- Passes holding torque from a servo motor's shaft to its brake disc, which must slide along it by up to 0.2 mm when the brake releases.
- Lengths are from the hub's front face.
- Shaft: 11.98 seat with a shoulder in front; a circlip goes on at 8.5, before the brake, and its lugs reach 9.1 from the axis. A 4 x 4 x 8 key, already in the shaft, stands up to 7.5 from the axis.
- Disc: square hole 18.68 across flats, corner radii 1.5, from 3.2 to 9.2.
- The closed brake is slid on from behind, with its disc hanging free and out of sight. The rear bearing comes with it, and is already being pressed onto the shaft when the disc reaches the circlip.
- Torque: two faces x 0.35 x 131 N x 0.01975 m = 1.8 N m, in either direction.
- Shaft play may be 2° in all, of which 0.35° is used elsewhere in the brake.
- Room: 27 across at the front face; the armature starts at 10.2.
- Runs dry, up to 6,000 rpm and 105 °C.
- Quantity: 20,000 a year.

A square drive lets the disc slide and still holds it in rotation. The hub is sawn from bright square C45 bar, turned, bored and broached. Its flats are then ground, because they set the play, and it is blackened.

- **Flats:** 18.6 across, 0.04 a side under the disc's hole. Contact is 7.6 from the middle of each flat, so the play is 2 x 0.04 / 7.6 = 0.0105 rad, or 0.6°.
- **Corners:** turned to 24 across, which clears the rounded corners of the hole by 0.6.
- **Nose:** the last 1.5 is a cone down to 17.2. That circle enters the hole at any angle and up to 0.7 off centre, so the hidden disc finds the hub once it is past the circlip. The circlip's lugs reach 0.5 beyond that circle and can catch the disc, which the force on the bearing would hide. So the brake is pressed on in short steps, with the shaft turned between them, and the press stops as soon as its load jumps. The full corners still overlap the disc by 3.8.
- **Keyway:** 4 wide and open at both ends, so the hub slides over the fitted key. It reaches 7.8 from the axis and leaves 1.5 of steel under the flat.
- **Length:** 8.5, which fills the space between shoulder and circlip.

The model, in FreeCAD:

```python
"""Brake hub."""

import FreeCAD as App
import Part
from FreeCAD import Vector

CHAMFER = 0.3
HUB_L = 8.5
HUB_BORE = 12
HUB_FLATS = 18.6
HUB_CORNERS = 24
HUB_NOSE = 1.5
KEY_W = 4
KEY_PROUD = 1.8

hub = Part.makeCylinder(HUB_CORNERS / 2, HUB_L - HUB_NOSE)
nose = Part.makeCone(HUB_CORNERS / 2, HUB_FLATS / 2 - 0.7, HUB_NOSE, Vector(0, 0, HUB_L - HUB_NOSE))  # the cone leads it into the disc
hub = hub.fuse(nose)
flats = Part.makeBox(HUB_FLATS, HUB_FLATS, HUB_L, Vector(-HUB_FLATS / 2, -HUB_FLATS / 2, 0))
hub = hub.common(flats)

bore = Part.makeCylinder(HUB_BORE / 2, HUB_L)
mouth = Part.makeCone(HUB_BORE / 2 + CHAMFER, HUB_BORE / 2, CHAMFER)
key = Part.makeBox(HUB_BORE / 2 + KEY_PROUD, KEY_W, HUB_L, Vector(0, -KEY_W / 2, 0))
hub = hub.cut(bore).cut(mouth).cut(key)

result = hub.removeSplitter()
Part.show(result)
```
